- Two small diaphragm pumps lie end to end across a sprayer trailer; each needs one of these at its outer end.
- Pump: a plain cylinder, 37 mm in diameter, 170 g. Its axis must lie 34 mm above the trailer's bed.
- Free length on the pump: 28 mm from its outer end; then come plugs and hose barbs.
- Bed: 2 mm aluminium sheet that can be drilled and is open from below. Behind the pumps a tank's flat end stands upright, 25 mm from their axis: no screwdriver gets in there from above.
- The pump shakes at 12 W and must neither turn nor creep. Knocks add about 10 N.
- The pump's diameter may vary by a few tenths.
- Outdoors, wet. Two a year.

Behind the pump, a screw can only come from under the bed. I bring both from there, and the same screws that hold this part also tighten it.

I make it a ring on a solid skirt, 46 mm wide, with a 37 mm bore 34 mm up. A slit of 1.6 mm runs in from the front, 4 mm above the bed, and turns up into the bore. The rear screw just holds the skirt. The front one passes the 4 mm foot in a clearance hole and bites above the slit. Tightening it draws the slit shut and pulls the ring round the pump, whatever its exact diameter.

It is 22 mm wide, inside the free 28, and its skirt reaches 23 mm back from the axis, which leaves 2 mm to the tank. The ring is 4.5 mm thick, and 3.7 mm under the groove across its top: enough for a tapping screw's pull and thin enough to bend.

It is printed in PETG, which is tough and stands water. It lies on its side, so the layers run round the ring and tightening does not split them.

The model, in build123d:

```python
"""Pump clamp. A ring on a skirt; the front screw draws its slit shut."""

from math import radians, sin, tan
from build123d import *

CLEAR = {2.2: 2.6, 2.9: 3.4, 3: 3.4, 4: 4.5, 5: 5.5, 6: 6.6}  # clearance holes
PILOT = {2.2: 1.7, 2.9: 2.3}
PUMP_Z = 34
PUMP_D = 37
CLAMP_W = 22
CLAMP_D = 46
CLAMP_SCREW_X = 17
CLAMP_SLIT_Z = 4
CLAMP_SLIT = 1.6
UP = (Align.CENTER, Align.CENTER, Align.MIN)
CUT = Mode.SUBTRACT


def corners(points, radii):
    """Where each rounded corner of a polyline begins, peaks and ends."""
    points = [Vector(p) for p in points]
    for a, b, c, r in zip(points, points[1:], points[2:], radii):
        back, on = (a - b).normalized(), (c - b).normalized()
        half = radians(back.get_angle(on)) / 2
        yield b + back * (r / tan(half)), b + (back + on).normalized() * (r / sin(half) - r), b + on * (r / tan(half))


def path(points, radii):
    """Lines and tangent arcs along a polyline; radii has one value for each corner."""
    edges, here = [], Vector(points[0])
    for start, peak, end in corners(points, radii):
        if (start - here).length > 1e-4:
            edges.append(Edge.make_line(here, start))
        if (end - start).length > 1e-4:
            edges.append(Edge.make_three_point_arc(start, peak, end))
        here = end
    if (Vector(points[-1]) - here).length > 1e-4:
        edges.append(Edge.make_line(here, points[-1]))
    return edges


def outline(*points):
    """A closed outline through (u, v) or (u, v, corner radius); the first corner is sharp."""
    return Face(Wire(path([p[:2] for p in (*points, points[0])], [p[2] if len(p) > 2 else 0 for p in points[1:]])))


def side_plane(y):
    """A sketch plane with x and z as its axes; it extrudes toward -y."""
    return Plane.XZ.offset(-y)


with BuildPart() as clamp:
    with BuildSketch(side_plane(0)):
        with Locations((0, PUMP_Z)):
            Circle(CLAMP_D / 2)
        Rectangle(CLAMP_D, PUMP_Z, align=(Align.CENTER, Align.MIN))
        with Locations((0, PUMP_Z)):
            Circle(PUMP_D / 2, mode=CUT)
        add(outline((0, CLAMP_SLIT_Z), (CLAMP_D, CLAMP_SLIT_Z), (CLAMP_D, CLAMP_SLIT_Z + CLAMP_SLIT), (CLAMP_SLIT, CLAMP_SLIT_Z + CLAMP_SLIT), (CLAMP_SLIT, PUMP_Z), (0, PUMP_Z)), mode=CUT)
    extrude(amount=CLAMP_W / 2, both=True)
    with Locations((0, 0, PUMP_Z + CLAMP_D / 2)):  # groove across the top, 0.8 deep
        Box(1.2, CLAMP_W, 1.6, mode=CUT)
    with Locations((-CLAMP_SCREW_X, 0), (CLAMP_SCREW_X, 0)):
        Cylinder(PILOT[2.9] / 2, 16, align=UP, mode=CUT)
    with Locations((CLAMP_SCREW_X, 0)):
        Cylinder(CLEAR[2.9] / 2, CLAMP_SLIT_Z, align=UP, mode=CUT)

result = clamp.part
```
